This part is the straight length of a robot's forearm, between the elbow casting and the wrist fitting, whose shoulders stand 105 and 519 mm from the elbow axis and are 90 mm across. From each shoulder a bonding spigot 83.7 mm across reaches 30 mm into the part, with two opposite holes for 4 mm pins, 15 mm from the shoulder and in the plane in which the elbow bends the arm. It carries up to 290 N m in bending and 70 N m in torsion, lets a 6 mm cable bundle through, takes band clamps for 80 to 100 mm on its outside, and should be light because the shoulder lifts it; 500 are needed a year.

The part is a plain span between two round spigots, so drawn tube needs only sawing, drilling and paint. I take 6061-T6, 90 mm outside with a 3 mm wall, cut to 519 − 105 = 414 mm. The outside is flush with both shoulders and suits the clamps. The 84 mm bore leaves 0.15 mm all round the spigots for adhesive.

At 290 N m the plain wall sees 290,000 × 45 / 777,000 = 17 MPa. The pin holes lie where bending is greatest. With their section removed and a factor of three at their edges, the stress is about 54 MPa, still far below the alloy's yield. The tube weighs 820 mm² × 414 mm × 2.7 g/cm³ = 0.92 kg.

Two 4.1 mm holes at each end, 15 mm in, take the pins that back up the bond.

The part in build123d (millimetres):

```python
"""Forearm tube."""

import math
from dataclasses import dataclass
from types import SimpleNamespace as Sizes
from build123d import *

UPPER_ARM, FOREARM = 610, 586  # axis to axis
SHOULDER_HEIGHT = 143
ELBOW_STEP = 178  # from the upper arm's plane back to the forearm's
ARM_DIP, FOREARM_RISE, WRIST_DIP = 0.7, 28.7, 3  # degrees from level
LARGE = Sizes(
    name="Large", r=77, end=-89, cap_at=76, cap_top=102, port=94.5, port_r=75, seam=-95.5, rim=6, band=11, blend=6,
    cap_wall=2.5, cap_edge=8, panel_r=59, panel_deep=1.5, cap_screw_r=67.5, cap_screw=(4, 10), cap_boss_r=6.3, cap_sink_r=4,
    wall=4.5, mouth_r=73.5, ledge=-66, ledge_t=12, ledge_r=62, lip_at=66, lip_r=63.5, collar_at=78, collar_r=64,  # inside of the housing
    pilot_r=68, pilot_play=0.035, spigot_r=60, seam_screws=24, seam_screw=(4, 14), seam_screws_at=5.6, dowel=(3, 12), dowel_r=71.3,  # under the seam band
    seal_w=4, disc_t=8.5, tube_r=13, bore_r=11, collar_t=8, cup_dowel=16, lead=1,  # output
    roller=Sizes(bore_r=27.5, r=60, w=15, pitch_r=42.5, d=6, holes=8, inner_r=32.5, outer_r=52.5, sink=5.4, grams=(631, 369), kn=29.5),
    gear=Sizes(size=32, ratio=120, r=55, w=14, holes=16, holes_r=50, pitch_r=40.6, cup=24, boss_r=26, boss_t=7, boss_bore_r=13, boss_holes=8, boss_holes_r=20, boss_m=8, web=6, seal_r=21, grams=(445, 178, 242), mean=281, peak=459),
    motor=Sizes(r=57.5, stack=25, ends=6.5, gap_r=43.5, bore_r=36, rim=2.8, slots=24, poles=28, grams=(549, 370, 367), torque=4.3, amps=28, rpm=2400),
    ball=Sizes(bore_r=20, r=26, w=7, grams=(15, 17), wave=2.4, wave_free=3.6, wave_t=0.6, newtons=100),
    tail=Sizes(bore_r=12.5, r=18.5, w=7, grams=(10, 11)),  # steadies the output shaft beside its encoder ring
    brake=Sizes(r=50, h=20, holes_r=44.5, seat_r=19, flat=17.5, screw=(4, 25), grams=(640, 70), torque=5, amps=0.5),
    m=5, carrier_screws=12, carrier_screw=20, gear_screw=40, roller_screw=20, flange_screw=20, cup_screw=40, cam_screw=12,  # thread and screw lengths
    carrier_t=8, body_r=61.5, case_r=61.5, front_t=10, front_lip=3.1, coil_gap=2, gear_sink=6.5, plate_t=10, plate_r=58.5, plate_grip=0.035, plate_screw=(3, 10), ring_seat_r=16.5, disc_r=28,
    pillar=18, board_r=58, board_hole_r=18, lead_r=49.5, motor_d=6, wire_d=2.6, pin_hole=2.7, motor_pitch=5, signal_pitch=2.5,
    power_d=4.5, supply_hole=3.6, harness_bend=17, saddle_r=52, throat=(66, 38),  # harness: a 6 mm2 core, its contact, and its way
    harness=(20, 10, 12, 6), motor_plug=(16, 7, 8, 5), brake_plug=(7, 5.5, 7, 6), encoder_plug=(17, 5.5, 7, 6), bore_plug_x=24, port_plug_x=38)  # sockets: wide, thick, long, and what the plug adds
SMALL = Sizes(
    name="Small", r=48, end=-50, cap_at=46, cap_top=68, port=61, port_r=45.5, seam=-53, rim=2.5, band=8.5, blend=3,
    cap_wall=2, cap_edge=7, panel_r=36, panel_deep=1, cap_screw_r=41.3, cap_screw=(3, 8), cap_boss_r=4.7, cap_sink_r=3.1,
    wall=3.5, mouth_r=45, ledge=-31, ledge_t=8, ledge_r=38, lip_at=39, lip_r=38.5, collar_at=48.5, collar_r=38,  # inside of the housing
    pilot_r=41, pilot_play=0.03, spigot_r=35.5, seam_screws=12, seam_screw=(3, 8), seam_screws_at=4.3, dowel=(2.5, 6), dowel_r=43,  # under the seam band
    seal_w=3, disc_t=4, tube_r=8, bore_r=6.5, collar_t=5, cup_dowel=12, lead=0.5,  # output
    roller=Sizes(bore_r=16, r=38, w=11, pitch_r=26, d=4, holes=6, inner_r=19, outer_r=34, sink=3.3, grams=(190, 107), kn=9.5),
    gear=Sizes(size=20, ratio=100, r=35, w=7.5, holes=12, holes_r=31, pitch_r=25.4, cup=21.5, boss_r=16, boss_t=4, boss_bore_r=8, boss_holes=8, boss_holes_r=12, boss_m=5, web=3.5, seal_r=16, grams=(130, 45, 103), mean=64, peak=107),
    motor=Sizes(r=30, stack=10, ends=4.5, gap_r=21.5, bore_r=16.5, rim=1.8, slots=18, poles=20, grams=(68, 70, 54), torque=0.5, amps=5.5, rpm=4000),
    ball=Sizes(bore_r=15, r=21, w=7, grams=(12, 13), wave=2, wave_free=2.8, wave_t=0.5, newtons=75),
    tail=Sizes(bore_r=7.5, r=10.5, w=4, grams=(1.7, 1.7)),
    brake=Sizes(r=30, h=12, holes_r=26.5, seat_r=14, flat=12.5, screw=(3, 16), grams=(150, 18), torque=0.8, amps=0.3),
    m=3, carrier_screws=6, carrier_screw=16, gear_screw=25, roller_screw=14, flange_screw=12, cup_screw=25, cam_screw=10,  # thread and screw lengths
    carrier_t=8, body_r=37.5, case_r=33.5, front_t=8, front_lip=1.1, coil_gap=3.5, gear_sink=9.5, plate_t=7.5, plate_r=31, plate_grip=0.01, plate_screw=(3, 8), ring_seat_r=12, disc_r=20,
    pillar=8, board_r=35, board_hole_r=10.5, lead_r=26, motor_d=3.5, wire_d=1.6, pin_hole=1.7, motor_pitch=3.5, signal_pitch=1.25,
    power_d=2.2, supply_hole=1.7, harness_bend=9, saddle_r=28.5, throat=(36, 37.5),  # harness: a 1.5 mm2 core, its contact, and its way
    harness=(11, 5.5, 8, 4), motor_plug=(11, 4.5, 6, 3), bore_plug_x=16, port_plug_x=24.5)
BAND_T = 0.5
SPIGOT_H = 5
SQUEEZED = 1.2
SEAL_STEP = 1
WHEEL_CLEAR = 1
BOARD_T = 1.6
EAR_T = 3
MOTOR_LEAD_AT, ENCODER_LEAD_AT, BRAKE_LEAD_AT, WRIST_FEED_AT = 140, 256, 306, 230  # clear of the cap's bosses at 0, 120 and 240
PLATE_SUNK = 1.5
PLATE_RIM = 1.5
DISC_FLOAT = 0.5
SMALL.brake_plug, SMALL.encoder_plug, BUTTON_PLUG, TOOL_PLUG = ((2 + SMALL.signal_pitch * ways, 3.2, 4.2, 1.5) for ways in (2, 6, 6, 10))
TIE_OFF = 2.5
SADDLE_H = 6
SIGNAL_D = 1.5
LEAD_BEND = 3
G1_8, G1_4 = 9.73, 13.16  # pipe threads on the gun
PITCH = {3: 0.5, 4: 0.7, 5: 0.8, 6: 1, 8: 1.25, 10: 0.75, 25: 1.5, G1_8: 0.907, G1_4: 1.337}  # M10 and M25 are the sockets' fine threads
POINT = math.tan(math.radians(20))  # cone of a 140 degree drill
for s in (LARGE, SMALL):  # the stack from the output to the board: each station is the lower face of its part
    s.band_r = s.port_r - BAND_T
    s.collar_deep = s.band - 0.5 + SQUEEZED  # the spigot's tip squeezes an O-ring on the collar's floor
    s.seal_at, s.seal_r = s.end + 0.3, s.mouth_r + SEAL_STEP
    s.disc_top = s.end + s.seal_w + 0.5
    s.face = s.disc_top - s.disc_t
    s.roller_at = s.disc_top + s.lead
    s.cup_at = s.roller_at + s.roller.w + 0.5
    s.spline_at = s.cup_at + s.gear.cup
    s.front_at = s.spline_at + s.gear.w
    s.ball_at = s.front_at + s.front_lip
    s.retainer_at, s.retainer_r, s.retainer_screws_r = s.ball_at + s.ball.w, s.ball.r + 8, s.ball.r + 3.5
    s.stack_at = s.front_at + s.front_t + s.coil_gap + s.motor.ends
    s.plate_at = s.stack_at + s.motor.stack + s.motor.ends + 2 * s.lead
    s.brake_at = s.plate_at + s.plate_t
    s.plate_top = s.brake_at + PLATE_SUNK + PLATE_RIM
    s.rear_ball_at = s.brake_at - s.ball.wave - s.ball.w
    s.hub_at, s.hub_top = s.brake_at + 0.15 * s.brake.h, s.brake_at + 0.6 * s.brake.h
    s.flats_at, s.flats_top = s.hub_at - DISC_FLOAT, s.hub_top + DISC_FLOAT
    s.reader_at = s.brake_at + s.brake.h
    s.ring_top = s.reader_at + 4
    s.tail_at = s.ring_top + 2
    s.tube_top = s.tail_at + s.tail.w
    s.board_at = s.reader_at + EAR_T + s.pillar
    s.shaft_at, s.shaft_bore_r = s.ball_at - 3, s.tube_r + 0.5
    s.cam_seat = s.shaft_at - s.gear.web
    s.cam_seal_top = s.cam_seat - 3.5
    s.track_at = s.cup_at + s.gear.boss_t + s.collar_t + WHEEL_CLEAR
    s.cap_in_r = s.r - s.cap_wall + 0.1
    s.seat_r = s.cap_in_r - 0.3
    s.seat_top = s.cap_at + SPIGOT_H
    s.carrier_screws_r = (s.ledge_r + s.mouth_r) / 2 - 0.1
    s.port_frame = Plane((s.port, 0, 0), x_dir=(0, 0, 1), z_dir=(1, 0, 0)).location  # a seam's frame: on the collar's face, z out of it, x toward the dowel
    s.loop_frame = Plane((0, 0, s.face), x_dir=(0, 1, 0), z_dir=(0, 0, -1)).location  # the harness loop's: on the output flange, z out of it, x toward the saddle
    s.saddle_place = s.loop_frame * Location((s.saddle_r, 0, 0), (0, 0, 90))
BASE_TOP = SHOULDER_HEIGHT + LARGE.seam
STUD_SUNK = 8
ARM_LENGTH = UPPER_ARM - 2 * LARGE.port
TUBE_R = 45
TUBE_WALL = 3
TUBE_LAP = 30
TUBE_FROM = 105
TUBE_AXIS = -(ELBOW_STEP + LARGE.seam)  # below the bend's collar
END_SHOULDER, TUBE_PIN = 6, (4, 8)
TUBE_TO = FOREARM - SMALL.port - END_SHOULDER


@dataclass
class Holes:
    """A pattern of equal holes. Each place lies on the face, with z out of it."""
    name: str
    places: list
    d: float  # for a thread, its major diameter
    depth: float
    kind: str = "drill"  # or "tap", "ream"
    blind: bool = False
    bore: tuple = None  # counterbore: diameter, depth
    sink: float = None  # diameter of a 90 degree countersink
    spare: float = 0  # drilled beyond the depth

    @property
    def core(self):
        return {"drill": self.d, "ream": round(self.d - 0.2, 1), "tap": self.d - PITCH.get(self.d, 0)}[self.kind]

    @property
    def drilled(self):
        return self.depth + (3 * PITCH[self.d] if self.blind and self.kind == "tap" else self.spare)


def polar(r, angle, z=0):
    return Vector(r * math.cos(math.radians(angle)), r * math.sin(math.radians(angle)), z)


def axial(r, count, z, start=0, way=1):
    """Places on a bolt circle, looking up (1) or down (-1)."""
    return [Location(polar(r, start + 360 * k / count, z), (0 if way > 0 else 180, 0, 0)) for k in range(count)]


def radial(r, count, z, start=0):
    """Places round a cylinder, looking outward."""
    return [Plane(polar(r, a, z), x_dir=(0, 0, 1), z_dir=polar(1, a)).location for a in (start + 360 * k / count for k in range(count))]


def drill(*patterns):
    """Cuts each pattern with the section of its tools: point, core, thread or reamed length, counterbore or countersink."""
    for h in patterns:
        r, lead = h.d / 2, 0.3
        floor = [(h.core / 2, -h.drilled), (h.core / 2, -h.depth)] if h.drilled > h.depth else []
        if h.bore:
            mouth = [(r, -h.bore[1]), (h.bore[0] / 2, -h.bore[1]), (h.bore[0] / 2, lead)]
        else:
            mouth = [(r, r - h.sink / 2), (h.sink / 2 + lead, lead)] if h.sink else [(r, lead)]
        with BuildPart(mode=Mode.PRIVATE) as tool:
            revolve(section([(0, -h.drilled - h.blind * h.core / 2 * POINT), *floor, (r, -h.depth), *mouth, (0, lead)]), Axis.Z)
        with Locations(*h.places):
            add(tool.part, mode=Mode.SUBTRACT)


def chamfered(corners):
    """The points of a closed outline; a corner (r, z, c) is broken by c."""
    points = []
    for before, here, after in zip(corners[-1:] + corners[:-1], corners, corners[1:] + corners[:1]):
        ends = [Vector(here[:2]) + (Vector(other[:2]) - Vector(here[:2])).normalized() * here[2] for other in (before, after)] if len(here) > 2 else [Vector(here)]
        points += [(round(p.X, 4), round(p.Y, 4)) for p in ends]
    return points


def section(corners, rounds=(), plane=Plane.XZ):
    """A half section to revolve; rounds: (number of the corner, radius)."""
    with BuildSketch(plane) as sketch:
        with BuildLine():
            Polyline(*chamfered(corners), close=True)
        make_face()
        for k, radius in rounds:
            fillet(vertices().sort_by_distance(corners[k][:2])[0], radius)
    return sketch.sketch


def annulus(inner, outer, low, high, c=None):
    return [(r, z, c) if c else (r, z) for r, z in ((inner, low), (outer, low), (outer, high), (inner, high))]


def turned(corners, *holes):
    with BuildPart() as part:
        revolve(section(corners), Axis.Z)
        drill(*holes)
    return part.part


BASE_SEAM = Location((0, 0, BASE_TOP), (0, 0, -90))
ARM_SEAMS = [Location(), Pos(0, 0, ARM_LENGTH) * Rot(180, 0, 0)]
TUBE_FRAME = Plane((0, 0, TUBE_AXIS), x_dir=(0, 0, -1), z_dir=(1, 0, 0)).location  # z along the tube


def pin_holes(r, z, depth):
    return Holes("tube pins", radial(r, 2, z, 90), TUBE_PIN[0] + 0.1, depth)


def forearm_tube_holes():
    return [pin_holes(TUBE_R, z, TUBE_WALL + 0.5) for z in (TUBE_FROM + TUBE_LAP / 2, TUBE_TO - TUBE_LAP / 2)]


SIZE = [LARGE] * 3 + [SMALL] * 3
AT, OUT = [None] * 6, [None] * 6
BASE = Pos(0, 0, STUD_SUNK)  # the beam's face
AT[0] = OUT[0] = BASE * BASE_SEAM * Pos(0, 0, -LARGE.seam)
OUT[1] = AT[0] * LARGE.port_frame * Pos(0, 0, -LARGE.seam)
AT[1] = OUT[1] * Rot(0, 0, 90 + ARM_DIP)
ARM = AT[1] * LARGE.port_frame
AT[2] = ARM * ARM_SEAMS[1] * LARGE.port_frame.inverse()
OUT[2] = AT[2] * Rot(0, 0, FOREARM_RISE - ARM_DIP)
BEND = OUT[2] * Pos(0, 0, LARGE.seam)
TUBE = BEND * TUBE_FRAME
WRIST_SEAM = TUBE * Pos(0, 0, FOREARM - SMALL.port) * Rot(180, 0, 0)
AT[3] = WRIST_SEAM * SMALL.port_frame.inverse()
for j, turn in ((3, FOREARM_RISE + WRIST_DIP), (4, 180), (5, 180 + WRIST_DIP)):
    OUT[j] = AT[j] * Rot(0, 0, turn)
    if j < 5:
        AT[j + 1] = OUT[j] * Pos(0, 0, SMALL.seam) * SMALL.port_frame.inverse()
LARGE.at, LARGE.out, SMALL.at, SMALL.out = AT[:3], OUT[:3], AT[3:], OUT[3:]
LARGE.seams = [BASE * BASE_SEAM, AT[0] * LARGE.port_frame, ARM, AT[2] * LARGE.port_frame, BEND]
SMALL.seams = [WRIST_SEAM] + [frame * Pos(0, 0, SMALL.seam) for frame in SMALL.out]


def rising_r(s, d):
    """Where a lead comes up between the board's edge and the housing's lip."""
    return s.lip_r - d / 2 - 0.4


def at_edge(s, size, d, angle, face, side=1):
    """A socket that lies on a board's face, or under it, with its mouth outward and room for its lead to bend."""
    at = polar(rising_r(s, d) - LEAD_BEND * d - sum(size[2:]), angle, face + side * size[1] / 2)
    return Plane(at, x_dir=(0, 0, side), z_dir=polar(1, angle)).location


def upright(s, size, d, angle, face):
    """A socket that stands on the board, so that its plug goes in from above and is gripped over the housing's lip. Its lead arches over to the board's edge."""
    return Location(polar(rising_r(s, d) - 2 * LEAD_BEND * d, angle, face), (0, 0, angle + 180))


def lying(size, x, face):
    """A harness socket on a board's face; the back of its plug looks along x, and lies there."""
    return Plane((x - sum(size[2:]), 0, face + size[1] / 2), x_dir=(0, 0, 1), z_dir=(1, 0, 0)).location


for s, lead_socket in ((LARGE, upright), (SMALL, at_edge)):  # places in a joint's frame
    s.board_top = s.board_at + BOARD_T
    s.harness_places = [lying(s.harness, x, s.board_top) for x in (-s.bore_plug_x, s.port_plug_x)]
    s.tie_places = [Pos(TIE_OFF - s.bore_plug_x, 0, s.board_top)]
    s.roller_place = Pos(0, 0, s.roller_at + s.roller.w) * Rot(180, 0, 0)
    s.cam_seal_places = axial(0, 1, s.cam_seal_top, 0, -1)
    s.bush_places = axial(0, 1, s.face, 0, -1) + axial(0, 1, s.tube_top)
    s.motor_place = lead_socket(s, s.motor_plug, s.wire_d, MOTOR_LEAD_AT, s.board_top)
    s.brake_place = lead_socket(s, s.brake_plug, SIGNAL_D, BRAKE_LEAD_AT, s.board_top)
    s.encoder_place = lead_socket(s, s.encoder_plug, SIGNAL_D, ENCODER_LEAD_AT, s.board_top)
WRIST_FEED_TURN = Rot(0, 0, WRIST_FEED_AT - 180)
LARGE.tie_places += [Pos(LARGE.port_plug_x + TIE_OFF, 0, LARGE.board_top), WRIST_FEED_TURN * LARGE.tie_places[0]]
WIRING = [LARGE] * 2 + [SMALL] * 4  # the harness in each joint's shaft
FEEDS = [frame * WRIST_FEED_TURN if j == 2 else frame for j, frame in enumerate(AT)]  # its plug lies on -x of these
for s in (LARGE, SMALL):  # the ties round each size of harness: joint, what they go round, place
    s.ties = [tie for j in range(6) if WIRING[j] is s for tie in ((j, "board", FEEDS[j] * SIZE[j].tie_places[0]), (j, "saddle", OUT[j] * SIZE[j].saddle_place * Pos(0, 0, SADDLE_H)))]
LARGE.ties += [(j, "board", frame * LARGE.tie_places[1]) for j, frame in enumerate(LARGE.at)]

result = turned(annulus(TUBE_R - TUBE_WALL, TUBE_R, TUBE_FROM, TUBE_TO), *forearm_tube_holes())
```
